A lifting screw hangs from a bearing at its top. Design the piece that keeps its lower end from swinging. It also holds a limit switch and the foot of a clear guard.

Datum: the screw's axis, with z = 0 at 8 mm below the collar on the screw; x rearward.

- Screw end: 12 mm journal from z = +2 to −14, up to 240 rpm, in a flanged plain bush 12 × 14 × 15 mm.
- Post: flat rear face at x = −35, centred on y = −110, 70 mm wide; two M6 threads at y = −128 and −92, z = −8.
- Switch: M12 × 1, upright, at x = 57, y = −15, held by two nuts.
- Guard: inner face of its rear wall at x = 84, 62 mm wide inside; M5 screws at y = ±14, z = +10.
- Keep clear of the 40 mm collar above z = 8.

The lift's load never reaches this piece: the nut lands on the collar. Indoors; 60 a year.

Since no lift load arrives, this is a bracket that must hold positions, and 6061 plate milled to shape does that. At 60 a year a casting would need a pattern and the same machining afterwards.

The body is 16 mm thick, so the 15 mm bush sits in it at full length. Its 14 mm seat is reamed and has a lead-in for pressing. A 14 mm thick flange lies flat on the post with two 6.6 mm holes, and an arm runs from it to the bush and on to the guard.

The switch passes through a 12.5 mm hole, so its two nuts set its height. At the rear a pad rises 16 mm, 52 mm wide to fit inside the guard and 14 mm thick for the M5 threads. It starts at x = 70, well outside the collar. The corners of the outline are rounded to 5 mm.

The part in CadQuery (millimetres):

```python
"""Screw steady."""

import cadquery as cq

CLEAR = {3: 3.4, 4: 4.5, 5: 5.5, 6: 6.6, 8: 9, 10: 11}
LEAD_IN = 0.5
POST_X = 370
POST_Y = 200
POST_D = 50
POST_REAR = POST_X + POST_D / 2
LIMIT_D = 12
LIFT_X, LIFT_Y = 430, -90
LIMIT_AT = (57, -15)
STEADY_H = 16
STEADY_T = 14
STEADY_BOLTS = (-18, 18)
GUARD_REAR = 84
GUARD_PAD_T = 14
GUARD_PAD_W = 52
GUARD_PAD_H = 16
GUARD_SCREWS = [(-14, 10), (14, 10)]


def guard_pad():
    """The guard is screwed to it; it rises from z = 0."""
    return (
        cq.Workplane("XY", origin=(GUARD_REAR - GUARD_PAD_T, 0, 0))
        .box(GUARD_PAD_T, GUARD_PAD_W, GUARD_PAD_H, centered=(False, True, False))
        .edges("|Z")
        .fillet(5)
    )


post, face, half = -POST_Y - LIFT_Y, POST_REAR - LIFT_X, GUARD_PAD_W / 2
steady = (
    cq.Workplane("XY")
    .polyline([
        (face, post - 30),
        (face + STEADY_T, post - 30),
        (face + STEADY_T, post + 56),
        (5, -half),
        (GUARD_REAR, -half),
        (GUARD_REAR, half),
        (GUARD_REAR - 24, half),
        (-16, 16),
        (face, post + 72),
    ])
    .close()
    .extrude(-STEADY_H)
    .edges("|Z")
    .fillet(5)
    .union(guard_pad())
)

# Bore with a lead-in.
steady = (
    steady.copyWorkplane(cq.Workplane("XY"))
    .pushPoints([(0, 0)])
    .cskHole(14, 14 + 2 * LEAD_IN, 90)
    .pushPoints([LIMIT_AT])
    .hole(LIMIT_D + 0.5)
)

steady = (
    steady.copyWorkplane(cq.Workplane("YZ", origin=(GUARD_REAR, 0, 0)))
    .pushPoints(GUARD_SCREWS)
    .hole(5, GUARD_PAD_T)
)

steady = (
    steady.copyWorkplane(cq.Workplane("YZ", origin=(face + STEADY_T, post, -STEADY_H / 2)))
    .pushPoints([(y, 0) for y in STEADY_BOLTS])
    .hole(CLEAR[6], STEADY_T)
)

result = steady
```
